- Left part of the floor of a spill sump that must hold 220 L of leaked IPA and lead it to a gutter.
- Datum: x from the cabinet's left side, y from its front, z from the room's floor.
- It reaches from x 40 to the gutter's edge at x 947, where its underside is at z 170.1. The sump's front and rear walls have their inner faces at y 44 and y 1308.
- Rails 40 mm wide carry it at x 375, 535 and 835, with tops at z 175.8, 174.2 and 171.2.
- The sump overflows at z 268. A sloping flashing lands on the sump's left end at z 294.
- A scale pad over x 325 to 585 brings down 250 kg. A frame post stands on the floor at x 65, y 730.
- It must be liquid-tight, also against sprinkler water.
- One per cabinet, 40 a year.

I make floor and left end wall from one 2 mm 304 sheet, cut by laser and folded once. The corner between them, which a full sump covers, is then a bend of 2 mm inside radius instead of a weld that could leak. The only seams left to seal are those against the walls and the gutter.

The sheet lies on the rails at their fall of 1:100, so it drops 9 mm over its 907 mm run and drains by itself. The end turns up 115 mm. That brings it 26 mm above the overflow rim and under the flashing. It also stiffens the edge beside the frame post.

At 2 mm, the sheet copes with the widest gap between supports, 315 mm. Full of water, at about 0.9 kPa, a strip 1 mm wide sees 0.0009 × 315² / 8 = 11 N·mm, or 17 MPa. The drum's weight doesn't bend the sheet, because the scale pad reaches over two rails.

The part in OpenSCAD (millimetres):

```openscad
// Left sump floor. It lies upside down, with its underside at z = 0 and its turned-up end pointing down.
// x runs from the outside of that end toward the gutter; y = 0 is midway between the sump's front and rear walls.

$fn = 96;

DEPTH = 1350;
TUBE = 40;
PANEL = 2;
SUMP_FRONT = TUBE + PANEL;
SUMP_DEPTH = DEPTH - TUBE - SUMP_FRONT;
SUMP_INSIDE = SUMP_DEPTH - 2 * PANEL;  // from the inner face of its rear wall to the front one
FLOOR_FALL = 1 / 100;
SUMP_END_H = 115;
GUTTER_X = 985;
GUTTER_W = 80;

GUTTER_LIPS = [for (s = [-1, 1]) GUTTER_X + s * (GUTTER_W / 2 - PANEL)];  // where the floors end
run = GUTTER_LIPS[0] - TUBE;

function arc(r, at, from, to, steps = $fn / 4) =
    [for (i = [0:steps]) let (a = from + (to - from) * i / steps) at + r * [cos(a), sin(a)]];

// A sheet whose outer face is y = 0, with a flange folded down at x = 0.
module folded_sheet(length, deep, t) {
    bend = [2 * t, -2 * t];
    polygon(concat(
        arc(2 * t, bend, 180, 90),
        [[length, 0], [length, -t]],
        arc(t, bend, 90, 180),
        [[t, -deep], [0, -deep]]
    ));
}

rotate([90, 0, 0])
    linear_extrude(SUMP_INSIDE, center = true)
        folded_sheet(run * norm([1, FLOOR_FALL]), SUMP_END_H, PANEL);
```
